At each end of every tooth in a small motor's stator, an insulator must carry the coil round the sheet-metal edge and keep it off the rotor; that makes 48,000 a year. Measured from the motor's axis and the stack's end face, the tooth is 4.2 mm wide and runs from 16.4 mm out to a yoke at 24.5 mm, the stator bore has a radius of 15.5 mm and the rotor one of 15.1 mm, the next tooth is 30° away, a 0.2 mm slot liner insulates each side of the tooth and runs on 1.5 mm past the stack's end, the coil of 0.6 mm wire builds up 3.5 mm, and a circuit board with a 31.2 mm hole must be held 5.3 mm above the stack. The part bears the winding tension, is later fixed in resin, may briefly see 150 °C, and must not feed a flame.

Two jobs give two shapes: a saddle under the wire and a fence toward the rotor. The saddle is as wide as the tooth, so that the liners lie flat along both and keep the wire off the steel edge, and 1.5 mm high, with its upper edges rounded to 0.8 mm so that the wire bends without damage to its enamel. It ends 0.2 mm short of the yoke.

The coil's top then lies at 1.5 + 3.5 = 5.0 mm. The fence is 5.3 mm high, so the board rests on it and stays 0.3 mm clear of the copper. It stands between 15.5 and 16.4 mm from the axis, flush with the stator's bore, and reaches under the board's inner edge. At 7.8 mm wide it leaves about 0.5 mm to the next fence.

Glass-filled PBT in its V0 grade insulates, resists the heat and doesn't feed a flame. At 48,000 a year it is moulded, with its flat underside on the parting line and no undercut.

The model, in CadQuery:

```python
"""Coil former. A saddle on each end of a tooth. Its fence keeps the coil off the rotor, and carries the winding board."""

import cadquery as cq

STATOR_BORE = 31
TOOTH_W = 4.2
SHOE_X = 16.4
YOKE_X = 24.5
FORMER_T, FORMER_R, FENCE_W, FENCE_H = 1.5, 0.8, 7.8, 5.3

fence = (
    cq.Workplane("XY", origin=(STATOR_BORE / 2, 0, 0))
    .rect(SHOE_X - STATOR_BORE / 2, FENCE_W, centered=(False, True))
    .extrude(FENCE_H, taper=0.5)
)
saddle = (
    cq.Workplane("YZ", origin=(SHOE_X - 0.2, 0, 0))
    .rect(TOOTH_W, FORMER_T, centered=(True, False))
    .extrude(YOKE_X - SHOE_X)
    .edges("|X and >Z")
    .fillet(FORMER_R)
)
former = fence.union(saddle)

result = former
```
